An oil-filled transformer's core and coils, about 350 kg, hang from its 8 mm steel cover whenever the cover is lifted. We need the anchor under the cover that takes each M12 hanging stud. Four studs carry the core, at x ±305, y ±100 mm from the cover's middle. Four more, at ±180, 47 and ±100, 152, carry a light switch unit. Assume that two studs may take the whole core, 1.7 kN each. A stud's upper end stops 7 mm below the cover, and there is 60 mm of free height under the cover. The oil reaches 95 °C, and the cover must stay oil-tight above every stud. 2400 are needed a year.

The cover stays unpierced: a boss welded to its underside needs no seal. I turn it from mild steel bar, which welds readily to the cover, 24 mm across and 26 mm long.

The tapping hole runs right through, and the cover shuts its upper end. The M12 thread is cut from the free end to 22 mm deep, after welding, so heat and spatter can't spoil it. It ends 4 mm below the cover, 3 mm beyond the stud's end, so the stud never bottoms. The stud engages 26 - 7 = 19 mm, about 1.6 diameters.

Around the thread, π/4 x (24² - 12²) = 339 mm2 of steel carries 1.7 kN at 5 MPa. The diameter is therefore set by room for the weld and not by strength. The outside is painted and the thread masked.

The part in OpenSCAD (millimetres):

```openscad
// Hanger boss, drawn upside down: the face at z = 0 is welded to the cover's underside, and the stud enters at the top.

$fn = 96;

HANGER_BOSS_D = 24;
HANGER_BOSS_H = 26;
HANGER_THREAD_L = 22;
COARSE_M12 = 1.75;

eps = 0.01;

function tap_drill(m, pitch) = round((m - pitch + 0.01) * 10) / 10;

module ring(outer, inner, height) {
    difference() {
        cylinder(d = outer, h = height);
        translate([0, 0, -eps])
            cylinder(d = inner, h = height + 2 * eps);
    }
}

d = HANGER_BOSS_D;
length = HANGER_BOSS_H;
m = 12;
depth = HANGER_THREAD_L;

difference() {
    ring(d, tap_drill(m, COARSE_M12), length);
    translate([0, 0, length - depth])
        cylinder(d = m, h = depth + eps);
}
```
